- Job: clamp the outer race of a motor's front bearing, so that the shaft can't move endways.
- Datum: the motor's flange face, counting rearward. The pilot's front face is at −2, and nothing may stand out of it.
- Housing thread M20 × 0.5 from −2 to 0.9, then a relief 20.2 mm across up to the bearing.
- Bearing front face at 2.0. Its outer race offers a flat between 17 and 18.4 mm across.
- Shaft 9.99 mm across, turning at up to 3,000 rpm.
- A circlip turns with the shaft from 1.0 to 2.0; its lugs sweep 16.2 mm.
- Load: 35 N forward in service, more when a parcel is dropped on the shaft.
- Light dust from the front. It must be possible to tighten it with the shaft in place.
- 6,000 a year.

Only a narrow band of the outer race may be touched, and a circlip spins right in front of it. So the ring ends in a thin nose, 18.6 mm outside and 17 inside, round a relief 1.3 mm deep. The lugs clear it by 0.4 mm all round and the circlip's face by 0.3.

The ring is 3.7 mm long, which leaves it sunk 0.3 mm in the pilot. About 2.2 mm of full thread engages, more than four turns at this pitch and ample for the load. But the thread alone wouldn't keep it from working loose: when the motor is 60 K warmer, its aluminium housing outgrows the steel bearing's 5 mm width by about 3 µm, and the clamp slackens while the motor shakes it. So a drop of medium-strength threadlocker, of a grade that cures on stainless steel and aluminium, goes on the ring's front turns before it is screwed in; the last turn, next to the bearing, stays dry. That keeps the ring from turning, and the forward load holds the race against it while the clamp is slack.

An 11 mm bore leaves 0.5 mm round the shaft, narrow enough to keep coarse dust off the bearing. The shaft blocks any central key, so two holes of 1.5 mm on a 15.4 mm circle take a pin spanner. They are 1.4 mm deep and leave 1 mm of metal over the relief.

It is turned from stainless bar: every face but the pin holes is round, and the front stays bare in use.

The model, in FreeCAD:

```python
"""Bearing ring. Clamps the front bearing's outer race; a pin spanner turns it.

z = 0 is the ring's front face, 1.7 mm in front of the motor's flange face; z runs rearward.
"""

import FreeCAD as App
import Part
from FreeCAD import Vector

BEARING_WIDTH = 5
BEARING_OFFSET = 1.5  # from the rotor cores
FRONT_CAP = 8.5
PILOT_HEIGHT = 2
RING_D = 20  # threadlocker on the front turns keeps it from working loose
RING_BORE = 11
RING_SUNK = 0.3
RING_NOSE_D = 18.6
RING_NOSE = 0.7
RING_RELIEF = 1.3  # clears the circlip
RING_RELIEF_D = 17
PIN_HOLE = 1.5
PIN_HOLE_DEPTH = 1.4
PIN_CIRCLE = 15.4
STACK_AT = FRONT_CAP
FRONT_BEARING_AT = STACK_AT - BEARING_OFFSET - BEARING_WIDTH
RING_AT = RING_SUNK - PILOT_HEIGHT
RING_LENGTH = FRONT_BEARING_AT - RING_AT
PIN_HOLES = [(PIN_CIRCLE / 2, 0), (-PIN_CIRCLE / 2, 0)]


def half_section(points):
    """Radius and z of a turned shape."""
    corners = [Vector(x, 0, z) for x, z in points]
    return Part.Face(Part.makePolygon(corners + corners[:1]))


r, bore, shoulder = RING_D / 2, RING_BORE / 2, RING_LENGTH - RING_NOSE
ring = half_section([(bore + 0.2, 0), (r - 0.4, 0), (r, 0.4), (r, shoulder - 0.4), (r - 0.4, shoulder), (RING_NOSE_D / 2, shoulder), (RING_NOSE_D / 2, RING_LENGTH),
                     (RING_RELIEF_D / 2, RING_LENGTH), (RING_RELIEF_D / 2, RING_LENGTH - RING_RELIEF), (bore, RING_LENGTH - RING_RELIEF), (bore, 0.2)]).revolve(Vector(0, 0, 0), Vector(0, 0, 1), 360)
for x, y in PIN_HOLES:
    ring = ring.cut(Part.makeCylinder(PIN_HOLE / 2, PIN_HOLE_DEPTH, Vector(x, y, 0)))

result = ring
Part.show(result)
```
